Two small slotted photo sensors mark the ends of travel on the side of a gantry's vertical axis. Each needs a mount, which makes 400 a year.

Measured from the axis's centreline sideways, and from its back forward:
- The axis body's side is flat, 32 mm off centre, and ends 54.5 mm from the back. A slot with a 3.4 mm mouth runs along it, 38 mm from the back, and takes M3 square nuts.
- The sensor is T-shaped. Its foot has two 3.4 mm holes 25 mm apart along the slot, in ears 33 x 8 mm. Its body, 5 mm thick, reaches from 15.5 mm behind the slot to 19.5 mm ahead.
- The sensor's opening is centred 8.5 mm above its foot, and a moving blade passes 41.5 mm off centre.
- The lead leaves the foot and enters a 5 mm hole in the body, 27.5 mm from the back. A rubber grommet with a 3 mm bore lines the hole.
- The axis's carriage runs past in front of the body's side, from 55 mm ahead of the back, and reaches 32.5 mm off centre.

The sensor weighs 6 g. The air is dry.

The stack settles the thickness: the blade runs 41.5 mm off centre, the body ends at 32 and the sensor needs 8.5, so 1 mm is left. A flat sheet of that thickness does it. Stainless 304 needs no coating after the laser, and there is nothing to bend.

The outline is a cross. The bar along the slot, 34 x 9 mm, reaches 0.5 mm past the sensor's ears all round and bridges the slot's mouth, so the screws clamp the ears on a flat face. Two 3.4 mm holes 25 mm apart match the ears; the nuts slide in the slot, so the switching point can be trimmed by about 1 mm while the lead's holes still meet.

The stem, 8 mm wide, backs the sensor's thin body from 14 mm behind the slot to 15 mm ahead. There it stops 1.5 mm short of the axis body's front edge and 2 mm short of the carriage, which would strike a longer stem. A 4 mm hole 10.5 mm behind the slot lets the lead straight into the body. Corners are rounded by 1 and 3 mm.

CAD program (CadQuery, mm):

```python
"""Sensor bracket.

The origin is on the axis body's side, 32 mm off centre, at the middle of the slot, 38 mm from the back.
x runs along the slot, y forward and z outward, toward the sensor.
"""

import cadquery as cq

CLEARANCE = {2.5: 3.1, 3: 3.4, 4: 4.5, 5: 5.5}


def both_sides(half):
    """A symmetric outline from its right half; a corner is (x, y)."""
    return [*half, *[(-x, y) for x, y in reversed(half)]]


SHEET = 1
SLOT = 38
INLET = 27.5
SENSOR_EAR = 33
SENSOR_PITCH = 25
SENSOR_LEAD_HOLE = 4
SENSOR_BRACKET_OUTLINE = both_sides([(4, -14), (4, -4.5), (SENSOR_EAR / 2 + 0.5, -4.5), (SENSOR_EAR / 2 + 0.5, 4.5), (4, 4.5), (4, 15)])

sheet = (
    cq.Workplane("XY")
    .polyline(SENSOR_BRACKET_OUTLINE)
    .close()
    .extrude(SHEET)
    .edges("|Z and (not (<X or >X))")
    .fillet(1)
    .edges("|Z and (<X or >X)")
    .fillet(3)
)

sheet = (
    sheet.faces(">Z")
    .workplane(origin=(0, 0, SHEET))
    .rarray(SENSOR_PITCH, 1, 2, 1)
    .hole(CLEARANCE[3])
    .faces(">Z")
    .workplane(origin=(0, 0, SHEET))
    .pushPoints([(0, INLET - SLOT)])
    .hole(SENSOR_LEAD_HOLE)
)

result = sheet
```
